Two small pins hold the retaining ring on the tube of a bicycle cable lock, one from each side, and must never work loose. Distances are from the tube's axis. The ring's outside is at 9.55 mm, with a 90° countersink 4.8 mm across. From there a 2.9 mm reamed hole runs through the ring and the tube's wall, which ends at a bore of 3.75 mm radius. A locking rod slides in that bore at every use, so nothing may stand into it, and a handle with a 19.6 mm bore passes over the ring. Together the pins hold 1 kN along the tube. They meet rain and salt, are fitted at a hand press, and 200,000 are used a year.

The pin has to stop at a known depth without the operator measuring it, so it gets a countersunk head. Cold heading from C10C wire forms this in one blow. The shank is then knurled and the pin zinc plated.

Over the knurl the shank is 3 mm, which is 0.1 mm more than the hole, and this press fit holds it. Each pin carries 500 N in shear, and 500/7.07 gives 71 MPa.

The head is 4 mm across with a 45° underside and seats in the countersink. With a length of 5.5 mm, its top lies 0.15 mm below the ring's surface at the middle, and its tip 0.15 mm short of the bore. The ring is round and the head flat, so the head's edge comes about flush, still clear of the handle. Nearly 2 mm of shank sits in the tube's wall. A 0.2 mm chamfer on the tip starts it in the hole.

The model, in OpenSCAD:

```openscad
// Cross pin.

$fn = 96;

CROSS_D = 3;
CROSS_L = 5.5;
CROSS_HEAD = 4;
CROSS_RIM = 0.25;

// Radius and height, from the tip to the countersunk head that stops the pin short of the bore.
module cross_pin_profile() {
    r = CROSS_D / 2;
    head = CROSS_HEAD / 2;
    rim = CROSS_L - CROSS_RIM;
    polygon([
        [0, 0], [r - 0.2, 0], [r, 0.2], [r, rim - head + r],
        [head, rim], [head, CROSS_L], [0, CROSS_L]
    ]);
}

// The shank is knurled, and drawn plain over the knurl
rotate_extrude() cross_pin_profile();
```
